A survey drone's right wing slides off for transport. This piece stays on the fuselage and fills the gap between its curved side and the wing's flat end.

Measure x outboard from the fuselage's centreline, y aft and z up from the spar's axis.
- Fuselage side, at y 0: x 44.8 at z -13, 44.1 at z 0, 41.8 at z 13. y and z follow the wing, which sits 1.5° nose up on the fuselage, so this profile climbs by 1.5° toward the tail. The shell is 1.2 thick and may be drilled; near z 0, 2 mm behind it are free.
- Wing end: flat at x 48. Nose at y -61, chord 205, 15 above and 11 below z -2. It must come and go without rubbing.
- Passing through: a 17.9 tube at y 0, z 0; a 6 pin at y 83, z -0.8; a hook at y 20.6 to 29.4, whose arm lies at z 2 to 6 when locked and whose end passes at up to z 10.4 when released; a connector 22 × 8 centred at y 55, z -0.5.
- No wing load, only air and handling. Outdoors, in sun and rain.
- 200 a year.

One face follows a curved shell, the other is flat, and the rim is an aerofoil. At 200 a year that suits printing in PA12 powder, which needs no tool.

The outer face stops at x 47.85, so the wing has 0.15 mm of air. The inner face follows the shell with 0.09 mm left for adhesive. Between them the pad is about 2.9 mm thick low down, and thicker toward the top, where the fuselage curves away. The outline starts as the wing's own section and flares progressively toward the fuselage, which turns a sharp corner into a small blend.

Two 3.9 mm pegs, 155 mm apart, go through the shell and set position and angle while the adhesive cures. The openings for tube and pin leave room all round: 18.3 and 6.4. There the pad never guides the wing; that is left to the parts that carry its load.

The hook's opening runs from z 1.5 to 10.8. One from z 1.95 to 10.2 is too tight: it leaves 0.05 mm under the locked hook, less than a print's usual error, and is 0.2 mm too low for the end of the released one. The larger opening leaves 0.5 mm under the first and 0.4 mm over the second, and still 1.4 mm of pad above it. The shell's designer is asked for the same opening, in place of z 1.95 to 10.2. The designer of the frame plate behind it is asked to raise the top of the plate's opening from z 10.2 to 10.8 as well, or the released hook catches there instead. The plate's lower edge stays, because the hook holds on it.

CAD program (build123d, mm):

```python
"""Right root pad. y and z are measured as above, but x runs toward the left wing, so this pad lies at negative x."""

import math
from bisect import bisect
from functools import cache
from itertools import accumulate
from build123d import *

SPINE = 273
JOINT_ROW = (985, 27.5, 198, 264, 232, 2.5, 2.5)
HULL = (
    (-6, 3, 238, 246, 242, 2, 2), (-4, 11, 225, 259, 242, 2, 2), (0, 19, 212, 274, 241, 2.1, 2), (8, 26, 199, 291, 239, 2.3, 2),
    (22, 33, 187, 306, 235, 2.5, 2.1), (43, 38.5, 176, 311, 229, 2.8, 2.4), (62, 41, 170, 298, 224, 2.9, 2.7), (78, 42, 166, 286, 219, 2.9, 3),
    (100, 43.5, 160, 279, 214, 3, 3.3), (140, 44.5, 151, 276, 207, 3.3, 3.7), (195, 45, 143, SPINE, 202, 3.5, 4.2), (300, 45, 137, SPINE, 202, 3.5, 4.4),
    (400, 45, 137, SPINE, 202, 3.5, 4.4), (500, 45, 139, SPINE, 202, 3.5, 4.4), (600, 45, 145, SPINE, 202, 3.5, 4.5), (680, 45, 153, SPINE, 202, 3.5, 4.5),
    (765, 42, 166, 269, 213, 3.1, 3.6), (788, 40.5, 170, 273, 217, 3, 3.4), (806, 39.5, 172, 286, 219, 3.2, 3.2), (824, 38.5, 175, 292, 221, 3.3, 3.1),
    (842, 37.5, 177, 287, 222, 3.3, 3), (860, 36, 180, 273, 224, 3, 3), (885, 34.5, 183, 266, 226, 2.7, 2.8), JOINT_ROW, (992, 27, 199, 264, 232.5, 2.5, 2.5))
SEAM = 0.09
BOND = 0.15
DRAFT = 2
TRAILING_EDGE = 1.1  # half thickness, two skins meet there
WING = Pos(0, 418, 234.5) * Rot(-1.5, 0, 0)
WING_ROWS = ((40, -61, 205, 15, 11), (300, -60, 201, 14.8, 10.8), (600, -56, 186, 14, 10), (850, -51, 167, 13.2, 9.2), (1020, -47, 151, 12.7, 8.7), (1131, -44, 138, 12, 8))  # x, nose y, chord, height above and below the seam
WING_SEAM = -2
ROOT_X = 48
SPAR_D = 18
LOCK_PIVOT = (70, 25, 4)
ROOT_PLUG = (55, -0.5)
ROOT_PIN = (83, -0.8)
PLUG = (22, 8)
ROOT_BLEND = 2.2
PAD_PEGS = ((-40, -1), (115, -2))
CUT = Mode.SUBTRACT


def cylinder(d, a, b):
    return Solid.make_cylinder(d / 2, (Vector(b) - Vector(a)).length, Plane(a, z_dir=Vector(b) - Vector(a)))


def rod(d, a, b, mode=Mode.ADD):
    add(cylinder(d, a, b), mode=mode)


def polygon(points, plane=Plane.XY, r=0):
    face = Face(Wire.make_polygon([(*p, 0) for p in points]))
    return plane * (face.fillet_2d(r, face.vertices()) if r else face)


def prism(face, way):
    return Solid.extrude(face, Vector(way))


@cache
def even(rows, count):
    """Rows at even steps, on curves through the given ones that never overshoot them."""
    steps = [math.hypot(b[0] - a[0], max(abs(v - u) for u, v in zip(a[1:4], b[1:4]))) for a, b in zip(rows, rows[1:])]
    rates = [[(v - u) / h for u, v in zip(a, b)] for a, b, h in zip(rows, rows[1:], steps)]
    slopes = [rates[0], *([2 * p * q / (p + q) if p * q > 0 else 0 for p, q in zip(a, b)] for a, b in zip(rates, rates[1:])), rates[-1]]
    out = []
    for i in range(count):
        s, k = i * sum(steps) / (count - 1), 0
        while k < len(steps) - 1 and s > steps[k]:
            s, k = s - steps[k], k + 1
        t, h = s / steps[k], steps[k]
        out.append(tuple((1 + 2 * t) * (1 - t) ** 2 * a + t * (1 - t) ** 2 * h * p + t * t * (3 - 2 * t) * b + t * t * (t - 1) * h * q
                         for a, b, p, q in zip(rows[k], rows[k + 1], slopes[k], slopes[k + 1])))
    return tuple(out)


def between(table, x):
    """The row at x, straight between its neighbours."""
    k = min(max(bisect([r[0] for r in table], x), 1), len(table) - 1)
    a, b = table[k - 1], table[k]
    return tuple(u + (v - u) * (x - a[0]) / (b[0] - a[0]) for u, v in zip(a, b))


@cache
def inset(rows, wall):
    """Close rows of the surface that lies a wall further in."""
    fine, sides = even(rows, 600), []
    for i, way in ((1, 1), (2, -1), (3, 1)):
        slopes = [math.atan2(way * (b[i] - a[i]), b[0] - a[0]) for a, b in zip([fine[0], *fine], [*fine[1:], fine[-1]])]
        sides.append([(r[0] + wall * math.sin(s), r[i] - way * wall * math.cos(s)) for r, s in zip(fine, slopes)])
    return tuple((y, half, between(sides[1], y)[1], between(sides[2], y)[1], *r[4:]) for (y, half), r in zip(sides[0], fine))


def hull_points(row, count=20):
    """Points (x, z) of half a section from belly to spine. It leans toward the seam for draft."""
    _, half, z0, z1, mid, above, below = row
    fine = []
    for k in range(401):
        t = math.pi * (k / 400 - 0.5)
        high, power = (z1 - mid, above) if t > 0 else (mid - z0, below)
        x = half * math.cos(t) ** (2 / power) if 0 < k < 400 else 0
        fine.append(Vector(x, mid + math.copysign(abs(math.sin(t)) ** (2 / power), t) * (high - math.tan(math.radians(DRAFT)) * x)))
    run = [0, *accumulate((b - a).length for a, b in zip(fine, fine[1:]))]
    spots = [(bisect(run, s := run[-1] * k / count) - 1, s) for k in range(1, count)]
    return [fine[0], *(fine[i] + (fine[i + 1] - fine[i]) * ((s - run[i]) / (run[i + 1] - run[i])) for i, s in spots), fine[-1]]


def hull_edge(points, plane):
    lean, step = math.tan(math.radians(DRAFT)), (points[1] - points[0]).length
    return plane * Edge.make_spline(points, [Vector(way, lean) * step for way in (1, -1)], parameters=list(range(len(points))), scale=False)


def station(y):
    return Plane.XZ.offset(-y)


def hull_face(row, plane=Plane.XY, relief=0.0):
    """A whole section. relief draws its flat sides in, so that it bears at the four shoulders."""
    points = hull_points(row)
    ways = [Vector(1, 0), *((b - a).normalized() for a, b in zip(points, points[2:])), Vector(-1, 0)]
    points = [p + Vector(-w.Y, w.X) * relief * (w.X ** 2 - w.Y ** 2) ** 2 for p, w in zip(points, ways)]
    edge = hull_edge(points, Plane.XY)
    return plane * Face(Wire([edge, edge.mirror(Plane.YZ)]))


def mid_hull(y0, y1, wall=0.0, z=0.0):
    """The fuselage's constant upper section, as a prism between two stations, lowered by z."""
    return prism(hull_face(between(inset(HULL, wall), 400), station(y0)), (0, y1 - y0, 0)).moved(Pos(0, 0, -z))


def foil(chord, up, down, tail=TRAILING_EDGE, wall=0.0, end=1.0, count=14):
    """Points (along the chord, height) of an aerofoil from its lower tail round the nose; with a wall, of the room in it."""
    shape = lambda u: 2.969 * u ** 0.5 - 1.26 * u - 3.516 * u ** 2 + 2.843 * u ** 3 - 1.036 * u ** 4
    sides = []
    for high, way in ((down, -1), (up, 1)):
        at = lambda u: Vector(chord * u, (high - 0.3 * tail) * shape(u) + tail * u)
        points = []
        for k in range(1, count + 1):
            u = (k / count) ** 2 * min(end, 1 - wall / chord)
            ahead = (at(u + 1e-6) - at(u - 1e-6)).normalized()
            points.append(at(u) + Vector(ahead.Y, -ahead.X) * wall)
        sides.append([(p.X, way * p.Y) for p in points])
    return [*sides[0][::-1], (wall, 0), *sides[1]]


def foil_wire(points, plane=Plane.XY):
    points = [plane.from_local_coords(p) for p in points]
    return Wire([Edge.make_spline(points, parameters=list(range(len(points)))), Edge.make_line(points[-1], points[0])])


def span_plane(x, y=0, z=0):
    return Plane((x, y, z), x_dir=(0, 1, 0), z_dir=(1, 0, 0))


def wing_points(x, wall=0.0, end=1.0, above=0.0, below=0.0):
    """The wing's section at x, as points (y, z); above and below thicken it."""
    _, nose, chord, up, down = between(even(WING_ROWS, 200), x)
    return [(nose + y, WING_SEAM + z) for y, z in foil(chord, up + above, down + below, wall=wall, end=end)]


def window(ys, zs, r):
    return polygon([(ys[0], zs[0]), (ys[1], zs[0]), (ys[1], zs[1]), (ys[0], zs[1])], r=r)


def root_windows():
    """The ways through the fuselage's side for lock lever and plug, as faces (y, z) in the wing's frame."""
    (_, y, z), (v, w) = LOCK_PIVOT, ROOT_PLUG
    return [window((y - 6, y + 6), (z - 2.5, z + 6.8), 1.5), window((v - PLUG[0] / 2 - 0.15, v + PLUG[0] / 2 + 0.15), (w - PLUG[1] / 2 - 0.15, w + PLUG[1] / 2 + 0.15), 1.6)]


ROOT_HOLES = (((0, 0), SPAR_D + 0.1), (ROOT_PIN, 6.2))


@cache
def make_left_root_pad():
    """Blends the wing into the fuselage; two pegs place it on the shell."""
    section = lambda x, flare: Face(foil_wire(wing_points(ROOT_X, -flare), span_plane(x)))
    with BuildPart() as pad:
        loft([section(ROOT_X - BOND - 6 * t, ROOT_BLEND * t * t) for t in (0, 0.4, 0.8, 1.2)])
        add(mid_hull(300, 620, -SEAM).moved(WING.inverse()), mode=CUT)
        for y, z in PAD_PEGS:
            rod(3.9, (42.8, y, z), (46, y, z))
        add([prism(span_plane(35) * f, (20, 0, 0)) for f in root_windows()], mode=CUT)
        for (y, z), d in ROOT_HOLES:
            rod(d + 0.2, (35, y, z), (55, y, z), CUT)
    return pad.part


piece = make_left_root_pad()

with BuildPart() as other:
    add(piece.mirror(Plane.YZ))

result = other.part
```
